On a drone's roof stands a small mast with the satellite receiver, and it folds flat for transport. Design its foot. Zero is the roof.

Two M3 nuts are pressed into the roof, 29 mm apart, on a line parallel to the fold's pivot. The mast's lower end is a block 12 mm square that turns on an M3 screw 12 mm up; below the screw its end is rounded, at a radius of 5.6 mm about the screw's axis. An M3 thumb screw, with a 6 mm collar, threads into the block 10.5 mm above the pivot. It should lock the mast upright, and let it fold 90 degrees to one side after a few turns without coming out.

The head weighs about 60 g, 170 mm above the pivot; a 3 g shock gives 0.3 N m. The mast must stand without rattling. 150 a year, outdoors, no mould money.

The screw has to lock and yet stay in its thread. So its collar sits in a counterbore, 6.3 mm wide and 1.5 mm deep, in one cheek. Tightened, it draws the block against that cheek, which stops any rattle. Four turns back it out 2 mm. The collar is then free, and the screw's shank swings along a curved slot, 3.6 mm wide, as the mast folds.

Locked, the shock puts 0.3 N m / 10.5 mm = 29 N on the collar, little for a 4 mm nylon cheek. A back wall, also 4 mm thick, stops the block upright, and a sill 6 mm above the roof catches it when folded. The cheeks stand 12.4 mm apart, so the block has 0.2 mm a side.

The foot is 4 mm thick and 38 mm long, with a screw at each end outside the cheeks. The curved slot and the deep gap would be awkward to mill, and 150 a year pay for no mould, so it is printed in PA12.

The part in CadQuery (millimetres):

```python
"""Mast base. A clevis. The collar of the mast's thumb screw seats in a counterbore in one cheek; backed out, it lets the screw swing through the slot and the mast fold onto the sill."""

import math

import cadquery as cq

CLEAR = {2.5: 2.9, 3: 3.4, 4: 4.3, 5: 5.3}
THUMB_COLLAR = (6, 5)
MAST_PIVOT = 12
MAST_SCREWS = (-14.5, 14.5)
MAST_FOOT_T = 4
KNUCKLE = 12
CLEVIS_WALL = 4
MAST_LOCK_Z = 10.5
MAST_LOCK_DEPTH = 1.5
CLEVIS_HALF, CLEVIS_BACK = KNUCKLE / 2 + 0.2 + CLEVIS_WALL, -KNUCKLE / 2 - CLEVIS_WALL
MAST_LOCK = (0, MAST_LOCK_DEPTH - CLEVIS_HALF, MAST_PIVOT + MAST_LOCK_Z)


def polar(r, angle):
    a = math.radians(angle)
    return (r * math.cos(a), r * math.sin(a))


half, gap, height = KNUCKLE / 2, CLEVIS_HALF - CLEVIS_WALL, MAST_PIVOT + MAST_LOCK_Z + 6

foot = (
    cq.Workplane("XY")
    .slot2D(2 * MAST_SCREWS[1] + 9, 12, 90)
    .pushPoints([(0, y) for y in MAST_SCREWS])
    .circle(CLEAR[3] / 2)
    .extrude(MAST_FOOT_T)
)
cheek = (
    cq.Workplane("XY")
    .box(-2 * CLEVIS_BACK, 2 * CLEVIS_HALF, height, centered=(True, True, False))
    .edges("|Y and >X and >Z")
    .fillet(12)
)
knuckle = (
    cq.Workplane("XY", origin=(-half, -gap, MAST_PIVOT - half))
    .box(KNUCKLE + half, 2 * gap, height - MAST_PIVOT + half, centered=False)
)

swing_r = (CLEAR[3] + 0.2) / 2
inner, outer = MAST_LOCK_Z - swing_r, MAST_LOCK_Z + swing_r
swing = (
    cq.Workplane("XZ", origin=(0, -gap, MAST_PIVOT))
    .moveTo(*polar(outer, -10))
    .threePointArc(polar(outer, 40), polar(outer, 90))
    .tangentArcPoint(polar(inner, 90), relative=False)
    .threePointArc(polar(inner, 40), polar(inner, -10))
    .tangentArcPoint(polar(outer, -10), relative=False)
    .close()
    .extrude(CLEVIS_WALL)
)
swing_exit = (
    cq.Workplane("XZ", origin=(half - 0.5, -gap, MAST_PIVOT + MAST_LOCK_Z - 3.5))
    .rect(KNUCKLE, KNUCKLE, centered=False)
    .extrude(CLEVIS_WALL)
)

pivot = (
    cq.Workplane("XZ", origin=(0, 0, MAST_PIVOT))
    .circle(CLEAR[3] / 2)
    .extrude(CLEVIS_HALF, both=True)
)
collar = (
    cq.Workplane("XZ", origin=MAST_LOCK)
    .circle((THUMB_COLLAR[0] + 0.3) / 2)
    .extrude(MAST_LOCK_DEPTH)
)

result = (
    foot.union(cheek)
    .cut(knuckle)
    .cut(swing.union(swing_exit))
    .cut(pivot)
    .cut(collar)
)
```
